Two brackets under an instrument's top plate carry a front door that opens upward. Measure from the plate's front edge, at its underside.

- Hinge axis: 14 mm ahead, 12.5 mm down. A steel shaft, 3 mm across with a flat 1 mm from its middle, must not turn in the bracket.
- The door's lugs leave a gap of 15 mm for it, open down to 10.5 mm below the axis.
- Plate: four M3 threads, 19 and 57 mm behind the edge and 42 mm apart across.
- The top cover's wall hangs 4.5 to 7 mm ahead of the edge and ends 8 mm down.
- At the hinge, the door's skin lies 3.5 to 6 mm ahead of the axis and reaches 4.5 mm above it. It turns through 184°, upward and over.
- Load: 0.4 N m of hinge friction and half of a 0.32 kg door.
- Solvent vapour; 2,000 a year.

A straight arm from plate to axis would run into the cover's wall, and then into the door's edge as it turns over. So the bracket is a gooseneck. It drops behind the wall, passes below it and rises to the shaft from underneath. There its upper face lies 5.3 mm below the axis, and the turned door edge ends 4.7 mm below.

Such a shape, with its foot, suits a moulding. Glass-filled PBT gives stiffness and low creep. The neck is 14.4 mm wide and 4 mm thick; hinge friction bends it with 6 x 400 / (14.4 x 4²) = 10 MPa. The door's weight adds 1.6 N x 18 mm = 28 N mm, and the inside of the bends, with a radius of only 1.5 mm, takes 1.67 times the stress of a straight bar. That makes 19 MPa, where the material bears over 100 MPa.

The foot is 52 x 48 mm, so the four screws stand well apart. The bore has a flat that matches the shaft's and carries the torque, with only a light press. Both halves taper from the middle, where the mould parts. A slide from above forms the foot's flat upper face and the four screw holes.

The model, in CadQuery:

```python
"""Hinge block. A gooseneck on a wide foot under the top plate; it lets the door's upper edge swing in.
Y runs forward and z up. The plate's front edge lies at y = POST_Y, its underside at z = LID; x = 0 is the block's middle."""

import math

import cadquery as cq

DEPTH = 435
HEIGHT = 200
DRAFT = 0.6
HINGE_Y = 429
HINGE_Z = 181.5
HINGE_GAP = 15
HINGE_PIN = 3
HINGE_EYE = 6.4
HINGE_ARM = 4
HINGE_FLAT = 1
HINGE_FIT = 0.01
HINGE_FOOT, HINGE_FOOT_Y, HINGE_SCREWS = 52, (353, 401), [(x, y) for x in (-21, 21) for y in (358, 396)]
LID = 194
POST_Y = 415
BEND = 3.5


def hinge_pin_seat():
    r = (HINGE_PIN - HINGE_FIT) / 2
    half = math.sqrt(r**2 - HINGE_FLAT**2)
    return (
        cq.Workplane("YZ", origin=(0, HINGE_Y, HINGE_Z))
        .moveTo(-half, -HINGE_FLAT)
        .threePointArc((0, r), (half, -HINGE_FLAT))
        .close()
        .extrude(HINGE_GAP / 2, both=True)
    )


high, low, drop = LID - HINGE_ARM / 2, HINGE_Z - 7.3, POST_Y - HINGE_ARM


def neck(x):
    """The gooseneck's outline at a distance x from the middle, narrowed by the draft."""
    inset = x * math.tan(math.radians(DRAFT))
    w = HINGE_ARM / 2 - inset
    eye = HINGE_EYE / 2 - inset
    eye_z = HINGE_Z - math.sqrt(eye**2 - w**2)
    back = HINGE_FOOT_Y[1] - 2
    return (
        cq.Workplane("YZ", origin=(x, 0, 0))
        .moveTo(back, high + w)
        .lineTo(drop - BEND, high + w)
        .tangentArcPoint((drop + w, high - BEND), relative=False)
        .lineTo(drop + w, low + BEND)
        .tangentArcPoint((drop + BEND, low + w), relative=False)
        .lineTo(HINGE_Y - BEND, low + w)
        .tangentArcPoint((HINGE_Y - w, low + BEND), relative=False)
        .lineTo(HINGE_Y - w, eye_z)
        .threePointArc((HINGE_Y, HINGE_Z + eye), (HINGE_Y + w, eye_z))
        .lineTo(HINGE_Y + w, low + BEND)
        .tangentArcPoint((HINGE_Y - BEND, low - w), relative=False)
        .lineTo(drop + BEND, low - w)
        .tangentArcPoint((drop - w, low + BEND), relative=False)
        .lineTo(drop - w, high - BEND)
        .tangentArcPoint((drop - BEND, high - w), relative=False)
        .lineTo(back, high - w)
        .close()
        .val()
    )


foot_length, foot_height = HINGE_FOOT_Y[1] - HINGE_FOOT_Y[0], HINGE_ARM + 1
narrowing = HINGE_FOOT * math.tan(math.radians(DRAFT))
foot = (
    cq.Workplane("YZ", origin=(0, sum(HINGE_FOOT_Y) / 2, LID + 1 - foot_height / 2))
    .rect(foot_length, foot_height)
    .workplane(offset=HINGE_FOOT / 2)
    .rect(foot_length - narrowing, foot_height - narrowing)
    .loft(ruled=True)
)
gooseneck = cq.Solid.makeLoft([neck(0), neck(HINGE_GAP / 2 - 0.3)], True)

block = cq.Workplane(obj=gooseneck).union(foot).mirror("YZ", union=True)
block = block.cut(
    cq.Workplane("XY", origin=(0, 0, LID)).box(HINGE_FOOT, DEPTH, HEIGHT - LID, centered=(True, False, False))
)
block = block.cut(hinge_pin_seat())
block = block.cut(
    cq.Workplane("XY", origin=(0, 0, LID - HINGE_ARM)).pushPoints(HINGE_SCREWS).circle(3.4 / 2).extrude(HINGE_ARM)
)

result = block
```
